Two AAA cells lie side by side, opposite ways, in a toy car's plastic tray. At the tray's rear end this part joins them in series. Heights in mm from the slots' floor, y to the left from the tray's middle.
- Two slots at y ±5.35, each 6.3 wide, 0.3 deep and 8.4 high, open at the top, with lips in front that leave a 4.4 gap.
- Cell centres: 5.45 up.
- Left: a plus nub, pushed in from above, must not catch. Right: a 4 mm coil spring is soldered on and presses with 3.1 N.
- The tray's rear wall rises 23 behind the slots. It has one notch, 3.4 wide, at y 5.35, from 11.2 upward.
- The part is fitted from above and must stay when cells are pulled out.
- Current: 0.25 A, 0.65 A at stall.
- 20,000 a year; dry rooms.

One piece of 0.3 mm brass strip can be both contacts and the link, so no wire or joint is needed between the cells. It is blanked, bent once and nickel-plated, which keeps the face that the nub touches from tarnishing. Brass takes solder with or without the nickel, so the coil can be soldered on.

Two feet, 6.4 mm wide, stand at y ±5.35 and grip their 6.3 mm slots. Each edge has a chamfer to start it and, 3 mm up, a 0.4 mm barb against being pulled out.

The slots' lips end at 8.4 mm, so the bar that joins the feet begins at 8.8 mm and passes over them. It is 2.4 mm high and 17.1 mm wide, far more section than 0.65 A needs, and stiff enough to press both feet down together.

Only the left side meets a nub. There a 3 mm wide lip rises from the bar and leans back by 30° into the wall's notch, so the nub slides down onto the plate.

The part in build123d (millimetres):

```python
"""Cell bridge. Two plates on one bar put the cells in series; the left one takes a plus nub and has the lead-in."""

import math
from build123d import *

PLY = 3
TRACK_Z, TRACK_HEIGHT = 24, 3.4
LID_Z = TRACK_Z + (TRACK_HEIGHT - PLY) / 2
CELL_Y = 5.35
HOLDER_WIDTH = 23.6
PLATE = 0.3
PLATE_BEND_R = 0.6
PLATE_WIDTH = 6.4
PLATE_LEAD = 0.5
PLATE_STAND = 8.8
BARB_Z, BARB_DEPTH, BARB_RAMP = 3, 0.4, 1.6
TAG_LENGTH = 4.5
TAG_WIDTH = 3
BRIDGE_BAR, BRIDGE_LIP_LEAN, BRIDGE_LIP = 2.4, 30, 1.6


def strip_section(start, heading, run, thick):
    """A bent strip seen from its edge. run: straight lengths and (angle, inner radius) bends in turn, along its middle; a positive angle turns left."""
    at, way, sides = Vector(*start), Vector(1, 0).rotate(Axis.Z, heading), (-thick / 2, thick / 2)
    left = lambda v: v.rotate(Axis.Z, 90)
    with BuildSketch() as section:
        with BuildLine():
            Line([at + left(way) * s for s in sides])
            for item in run:
                if isinstance(item, tuple):
                    angle, radius = item
                    centre = at + left(way) * math.copysign(radius + thick / 2, angle)
                    for s in sides:
                        ThreePointArc([centre + (at + left(way) * s - centre).rotate(Axis.Z, angle * f) for f in (0, 0.5, 1)])
                    at, way = centre + (at - centre).rotate(Axis.Z, angle), way.rotate(Axis.Z, angle)
                else:
                    for s in sides:
                        Line(at + left(way) * s, at + left(way) * s + way * item)
                    at += way * item
            Line([at + left(way) * s for s in sides])
        make_face()
    return section.sketch


BRIDGE_RUN = [PLATE_STAND + BRIDGE_BAR + 0.4, (BRIDGE_LIP_LEAN, PLATE_BEND_R), BRIDGE_LIP]


def plate_foot(y):
    """The outline (z, y) of a plate's foot about y, from left to right; each edge has a lead-in, and a barb that bites into its slot."""
    half = PLATE_WIDTH / 2
    edge = [(BARB_Z + BARB_RAMP, half), (BARB_Z, half - BARB_DEPTH), (BARB_Z, half), (PLATE_LEAD, half), (0, half - PLATE_LEAD)]
    return [(z, y + out) for z, out in edge] + [(z, y - out) for z, out in reversed(edge)]


def bridge_outline(length):
    top, inner, outer = PLATE_STAND + BRIDGE_BAR, CELL_Y - PLATE_WIDTH / 2, CELL_Y + PLATE_WIDTH / 2
    lip = [(top, CELL_Y - TAG_WIDTH / 2), (length, CELL_Y - TAG_WIDTH / 2), (length, CELL_Y + TAG_WIDTH / 2), (top, CELL_Y + TAG_WIDTH / 2)]
    return [*plate_foot(CELL_Y), (PLATE_STAND, inner), (PLATE_STAND, -inner), *plate_foot(-CELL_Y), (top, -outer), *lip, (top, outer)]


run = BRIDGE_RUN
outline = bridge_outline

with BuildPart() as strip:
    extrude(Plane.XZ * strip_section((PLATE / 2, 0), 90, run, PLATE), amount=HOLDER_WIDTH / 2, both=True)
    with BuildSketch(Plane.YZ):
        with BuildLine():
            Polyline([(y, z) for z, y in outline(LID_Z)], close=True)
        make_face()
    extrude(amount=TAG_LENGTH, both=True, mode=Mode.INTERSECT)

result = strip.part
```
